A round steel cover, 78 across and 1.5 thick, closes a service opening 52 across in the side of a cooker's upright. Live cables run behind it, so steam and wiping water have to stay out. You are designing the seal between cover and wall.

From the opening's centre, three M4 screws sit on a 33 mm radius, 120° apart, one at the top. They pull the cover toward nuts set flush in the wall and open at the back; nothing else limits how far it is drawn in. The seal should come off in one piece and be used again after service. The place is warm and greasy. We build 1,200 machines a year, one opening on each.

With no stop behind the cover, a soft sponge would be crushed at the screws and gape between them. I choose solid silicone sheet, 1.0 thick, drawn down to about 0.8. It stands the warmth and peels off whole.

The ring follows cover and opening, 78 outside and 52 inside, which gives a 13 mm band. The screws pass through the band, in 4.5 holes. That leaves 4.75 of rubber inside each hole and 3.75 outside, so water in a screw hole still has a sealed land to cross before it reaches the opening. The ring can't stop water that gets under a screw's head and follows the thread: the nut is open at the back, and lets it through the wall to the live cables. Each screw therefore needs an M4 sealing washer, steel with a bonded rubber lip, under its head before the machine is used. The holes also locate the ring while the cover goes on.

The shape is flat, and a steel-rule die cuts ring and holes together.

CAD program (OpenSCAD, mm):

```openscad
// Access gasket.

$fn = 96;

CLEAR_M4 = 4.5;  // clearance hole, ISO 273
ACCESS_D = 78;
ACCESS_HOLE = 52;
ACCESS_SCREW_R = 33;
ACCESS_GASKET_T = 1;
eps = 0.01;

module gasket() {
    difference() {
        cylinder(d = ACCESS_D, h = ACCESS_GASKET_T, $fn = 192);
        translate([0, 0, -eps])
            cylinder(d = ACCESS_HOLE, h = ACCESS_GASKET_T + 2 * eps, $fn = 192);
        for (a = [90, 210, 330])
            rotate([0, 0, a])
                translate([ACCESS_SCREW_R, 0, -eps])
                    cylinder(d = CLEAR_M4, h = ACCESS_GASKET_T + 2 * eps);
    }
}

gasket();
```
